- Gives a flat-footed motor a firm seat on a round arm tube.
- Datum: the tube's axis under the motor's centre. The tube is aluminium, 14 mm in diameter.
- Motor foot: flat, 30 mm across, with M3 threads 9.5 mm to each side along the tube, 6.5 mm deep. No screw may go deeper, as the windings lie behind.
- The screws come from below, through the tube. They are 20 mm long under the head, and the heads bear 5 mm below the tube's axis, on flats of an aluminium sleeve. It is glued into the tube and keeps the screws from crushing the 1 mm wall.
- The rotor pulls up with 18 N and twists with 0.35 N m; it shakes at up to 7,900 rpm.
- The screws stay tight for the life of the craft, beside a warm motor.
- Quantity: 480 a year.

The screws settle the height. They reach 20 - 5 = 15 mm above the tube's axis, and may enter the motor by 6.5 mm, so the seat lies at 8.5 mm. That uses the whole thread and leaves 1.5 mm of metal over the tube.

So thin a crown, held under screw tension beside a warm motor, would creep in plastic. It is milled from 6061-T6, tumbled and anodised.

The trough has the tube's own 14 mm diameter. The sides come down to 4 mm above the axis, so the saddle wraps about 110° of the tube and cannot shift sideways. The wrap alone would let it turn about the tube; the two screws through the tube, once tight, keep it upright.

It is 28 mm long, nearly the width of the motor's foot, and 14 mm wide, no wider than the tube. The trough is open at both ends, so a ball mill can run through it. The two holes are 3.4 mm; the screws' clamping holds the saddle in place.

CAD program (build123d, mm):

```python
"""Motor saddle."""

from build123d import *

M3_CLEAR = 3.4
TUBE_D = 14
SADDLE_L, SADDLE_W, SADDLE_LOW, SADDLE_TOP = 28, 14, 4, 8.5
MOTOR_HOLES = 19

with BuildPart() as saddle:
    with BuildSketch(Plane.XY.offset(SADDLE_LOW)):
        RectangleRounded(SADDLE_L, SADDLE_W, 1)
    extrude(amount=SADDLE_TOP - SADDLE_LOW)
    Cylinder(TUBE_D / 2, SADDLE_L, rotation=(0, 90, 0), mode=Mode.SUBTRACT)
    with GridLocations(MOTOR_HOLES, 0, 2, 1):
        Hole(M3_CLEAR / 2)

result = saddle.part
```
